Each end of a side-looking sonar array, a flat bar 88 mm wide and 33 mm high on the outside of a towed body, needs a lead-in that lets water pass smoothly at 5 knots. With the array's end face as x = 0 and its centreline as y = 0, two M5 screws go in from outside at x 28, y ±18 mm, each through a flat steel spacer head 13 mm across on which this part rests, into a threaded plate inside the body. The flow presses with about 10 N, the screws are tightened to 1 kN, seawater and deck knocks are normal, and 100 are needed a year.

The flow's 10 N asks for little strength, so shape decides. At 100 a year a double-curved piece isn't worth a mould, and PA12 printed from powder needs none and takes knocks.

At x = 0 the fairing matches the array, 88 × 33 mm. Its top leaves level with the array and curves down to 12 mm over a length of 75 mm, so there is no step at the joint. In plan the outer corners have a 36 mm radius, and the exposed edges are rounded by 4 mm.

The two screws sit in 11 mm wells that reach down to 9 mm above the base. That keeps the heads out of the flow, and the screws short. Under a 10 mm washer, 1 kN gives 1,000 / 55 mm² = 18 MPa, which the nylon can bear. The base is flat, to rest on the spacers.

CAD program (CadQuery, mm):

```python
"""Array fairing."""

import math

import cadquery as cq

CLEAR = {3: 3.2, 5: 5.5, 6: 6.6, 8: 9, 10: 11}
ARRAY_W = 88
ARRAY_H = 33
ARRAY_EDGE = 4
ARRAY_CBORE_D = 11
FAIRING_L, FAIRING_TIP, FAIRING_R = 75, 12, 36
FAIRING_SCREWS, FAIRING_SEAT = [(28, -18), (28, 18)], 9

# The back is an arc that leaves the array level and falls to the tip
drop = ARRAY_H - FAIRING_TIP
back_r = (FAIRING_L**2 + drop**2) / (2 * drop)
half = math.asin(FAIRING_L / back_r) / 2
back_mid = (back_r * math.sin(half), ARRAY_H - back_r * (1 - math.cos(half)))

plan = (
    cq.Workplane("XY")
    .box(FAIRING_L, ARRAY_W, 2 * ARRAY_H, centered=(False, True, False))
    .edges("|Z and >X")
    .fillet(FAIRING_R)
)

part = (
    cq.Workplane("XZ")
    .moveTo(0, ARRAY_H)
    .threePointArc(back_mid, (FAIRING_L, FAIRING_TIP))
    .lineTo(FAIRING_L, 0)
    .lineTo(0, 0)
    .close()
    .extrude(ARRAY_W, both=True)
    .intersect(plan)
)
part = (
    part.edges()
    .filter(lambda e: e.BoundingBox().zmin > 1 and e.Center().x > 1)
    .fillet(ARRAY_EDGE)
)

result = (
    part.copyWorkplane(cq.Workplane("XY", origin=(0, 0, ARRAY_H)))
    .pushPoints(FAIRING_SCREWS)
    .cboreHole(CLEAR[5], ARRAY_CBORE_D, ARRAY_H - FAIRING_SEAT)
)
```
